A moulded nylon wall is held between a steel bracket and an aluminium plate by M8 screws. The nylon must not carry the screws' clamping force, because it would creep and the screws would work loose. Design the piece that carries it, one per screw.

From the bracket's face, the plate's back must end up at 11.5. The wall lies against the plate, is 4 to 6 thick and has 16.5 holes. Between wall and bracket sits a rubber ring with a 22 bore, centred on the screw. The bracket's hole is 10.6, the plate's 9. An M8 nut, welded to the bracket's far side, holds each screw in the middle of its hole.

The wall's holes may sit up to 2 off the screws in any direction. Allow 8 kN of clamping force. The piece is pushed in blind, through the wall, from the plate's side. Damp cleaning. We use 1,200 a year.

A plain tube 11.5 long sets the gap and takes the force past the nylon. The other two sizes come from the 2 mm by which the wall may be off.

The outside is 16, with 0.25 of play in the wall's hole, so the tube goes where the wall goes. The screw stays where the bracket holds it, so the bore has to allow the rest: 11.5 gives 1.75 round an M8. In the rubber ring the tube has 3 to spare, so it can't land on rubber.

A 0.5 chamfer on the leading end helps it in blind. That end keeps 73 mm² of contact, or 110 MPa at 8 kN. When it is 2 off, part of it lies over the bracket's hole and the stress rises to about 140, still under the 205 yield of 304.

It is chamfered, drilled and parted off 16 mm bar, then tumbled.

CAD program (CadQuery, mm):

```python
"""Wall spacer. z = 0 is its end at the plate; the chamfered end, at z = 11.5, meets the bracket."""

import cadquery as cq

WALL = 5  # of nylon, nominal; it may be 4 to 6
BUFFER_GAP = 6.5
SPACER_D = 16
SPACER_BORE = 11.5
SPACER_LEAD = 0.5

WALL_SPACER = (SPACER_BORE, SPACER_D, WALL + BUFFER_GAP)  # bore, outside, length

bore, outside, length = WALL_SPACER

result = (
    cq.Workplane("XY")
    .circle(outside / 2)
    .circle(bore / 2)
    .extrude(length)
    .faces(">Z")
    .edges(cq.selectors.RadiusNthSelector(-1))
    .chamfer(SPACER_LEAD)
)
```
